Second gear of the wheel drive in a battery crawler that one person carries, so weight counts. It runs greased in a dry case. z is measured inboard from the face of the shaft's main bearing.

- Mates with a 24-tooth pinion, module 1.5, 20 degrees, at 54 mm centres; the pinion's teeth lie from z = 4.2 to 14.
- Ratio 2:1.
- Shaft: 20 mm, with a 6 x 6 x 16 key from z = 0.6 to 16.6, whose top is 12.5 from the axis.
- Held between the bearing's inner ring, 28.8 across, at z = 0, and a circlip at z = 17.2.
- Passes a 33 mm hole in the cover, which ends at z = 3.
- 9.5 N m rated, 11 N m peak, at 23 rpm.
- 300 a year.

Ratio and centres give 48 teeth, 75 mm over the tips. At 11 N m they carry 11 / 0.036 = 306 N. Bending is mild, about 306 / (9.8 x 1.5 x 0.4) = 52 MPa. Contact stress governs: 475 x √(306 x 1.5 / (9.8 x 36)) = 540 MPa, too much for long life in soft steel. So the gear is turned, broached and hobbed from 16MnCr5, then case-hardened, and its bore is ground.

The toothed rim is 9.8 mm wide, but the hub is 17.2 mm long, to cover the whole key and fill the space between bearing and circlip. It is 31 mm across, which clears the cover's hole by 1 mm all round. A bevel brings its outer end down to 28.4 mm, so that it touches only the bearing's inner ring.

To save weight, the outboard face is recessed 6 mm, and six 12 mm holes pierce the 3.8 mm web that is left.

CAD program (CadQuery, mm):

```python
"""Gear. Here z runs outboard, and the main bearing's face lies at z = 77."""

import math
import cadquery as cq

MODULE = 1.5
GEAR_TEETH = 48
BACKLASH = 0.1
GEAR_X, GEAR_W, GEAR_BORE, GEAR_HUB, GEAR_HOLES, GEAR_RECESS = 63, 9.8, 20, 31, (6, 23, 12), (60, 6)
SHAFT_X = 57
CLIP_X = 58.5
BEARING_X = 77
KEY = (6, 16, 2.99)
KEYWAY_TOP = 12.8


def top(z):
    return cq.Workplane("XY", origin=(0, 0, z))


def teeth(plane, count, module=MODULE, shift=0, backlash=BACKLASH):
    """An involute spur gear with a tooth on +X."""
    pitch, pressure = module * count / 2, math.radians(20)
    base, root, tip = pitch * math.cos(pressure), pitch - (1.25 - shift) * module, pitch + (1 + shift) * module

    def unroll(r):
        a = math.acos(min(base / r, 1))
        return math.tan(a) - a

    def wide(r):
        return ((math.pi / 2 + 2 * shift * math.tan(pressure)) * module - backlash) / (2 * pitch) + unroll(pitch) - unroll(r)

    def on(r, a):
        return (r * math.cos(a), r * math.sin(a))

    radii = [root + (tip - root) * k / 5 for k in range(6)]
    step = math.tau / count
    profile = plane.moveTo(*on(root, -wide(root)))
    for a in (k * step for k in range(count)):
        profile = (
            profile.spline([on(r, a - wide(r)) for r in radii[1:]], includeCurrent=True)
            .lineTo(*on(tip, a + wide(tip)))
            .spline([on(r, a + wide(r)) for r in radii[-2::-1]], includeCurrent=True)
            .lineTo(*on(root, a + step - wide(root)))
        )
    return profile.close()


# its hub ends on the main bearing's inner ring
hub = (
    top(CLIP_X + 1.3)
    .circle(GEAR_HUB / 2)
    .extrude(BEARING_X - CLIP_X - 1.3)
    .edges("<Z")
    .chamfer(0.4)
    .edges(">Z")
    .chamfer(1.3)
)

gear = teeth(top(GEAR_X), GEAR_TEETH).extrude(GEAR_W).union(hub)
gear = gear.faces(">Z").workplane(origin=(0, 0, 0)).hole(GEAR_BORE)
gear = gear.faces(">Z").edges(cq.selectors.RadiusNthSelector(0)).chamfer(0.6)

keyway = top(SHAFT_X).box(KEYWAY_TOP, KEY[0], BEARING_X + 1 - SHAFT_X, centered=(False, True, False))
recess = top(GEAR_X + GEAR_W).circle(GEAR_RECESS[0] / 2).circle(GEAR_HUB / 2 + 0.5).extrude(-GEAR_RECESS[1])
holes = (
    top(GEAR_X + GEAR_W)
    .polarArray(GEAR_HOLES[1], 30, 360, GEAR_HOLES[0])
    .circle(GEAR_HOLES[2] / 2)
    .extrude(-GEAR_W)
)

result = gear.cut(keyway).cut(recess).cut(holes)
```
